A drone's autopilot and radio ride on this tray, which floats on soft rubber balls above a live 44 V power board. The origin is the middle of the autopilot; y points to the nose.

- Autopilot: 50 x 90 mm, 90 g, four M3 screws from below at x = ±18, y = ±36.
- Radio: 52 x 24 mm, 30 g, centred at y = 68, two M3 screws at x = ±20.
- Four rubber balls button into 12 mm holes in a 3 mm panel, at x = ±38, y = -15 and 45. Their lips are 16 mm across, and each bears 2 N at most.
- It must lift out through a hatch 100 x 164 mm, centred on the origin.
- 100 a year.

The balls fix the thickness at 3 mm, so the material decides the mass. Phenolic laminate makes a tray of about 40 g, roughly half of what aluminium would weigh. It is also an insulator, which is welcome over a live board if a ball tears. With both units the tray weighs about 1.6 N, against the 8 N that the balls can bear.

The outline is a cross of two rectangles. One, 96 x 80 mm, joins the four balls and leaves 4 mm of material outside each hole. The other, 56 mm wide and 125 mm long, lies under the autopilot and radio. At 96 mm the tray passes the hatch with 2 mm to spare on each side.

The units' common centre of mass is at y = 17, close to the middle of the balls at y = 15, so the tray sits nearly level.

It is routed from sheet in one set-up, with rounded corners.

The part in build123d (millimetres):

```python
"""Avionics tray."""

from build123d import *

CLEAR = {2: 2.4, 2.5: 2.9, 3: 3.4, 4: 4.5, 5: 5.5, 6: 6.6}  # ISO 273 medium
PLATE = 3
POST_AT = (38, 30)
POST_Y = 15
ISOLATOR_NECK = 12
AUTOPILOT, AUTOPILOT_SCREW = (50, 90, 22), (18, 36)
RADIO, RADIO_Y, RADIO_SCREW = (52, 24, 14), 68, 20


def corners(x, y):
    return [(x, y), (-x, y), (-x, -y), (x, -y)]


POSTS = [(x, POST_Y + y) for x, y in corners(*POST_AT)]
UNIT_HOLES = corners(*AUTOPILOT_SCREW) + [(-RADIO_SCREW, RADIO_Y), (RADIO_SCREW, RADIO_Y)]

with BuildPart() as tray:
    with BuildSketch() as sketch:
        with Locations((0, POST_Y)):
            Rectangle(2 * POST_AT[0] + 20, 2 * POST_AT[1] + 20)
        with Locations((0, -AUTOPILOT[1] / 2)):
            Rectangle(RADIO[0] + 4, AUTOPILOT[1] / 2 + RADIO_Y + RADIO[1] / 2, align=(Align.CENTER, Align.MIN))
        fillet(sketch.vertices(), 3.2)
        with Locations(*POSTS):
            Circle(ISOLATOR_NECK / 2, mode=Mode.SUBTRACT)
        with Locations(*UNIT_HOLES):
            Circle(CLEAR[3] / 2, mode=Mode.SUBTRACT)
    extrude(amount=PLATE)

result = tray.part
```
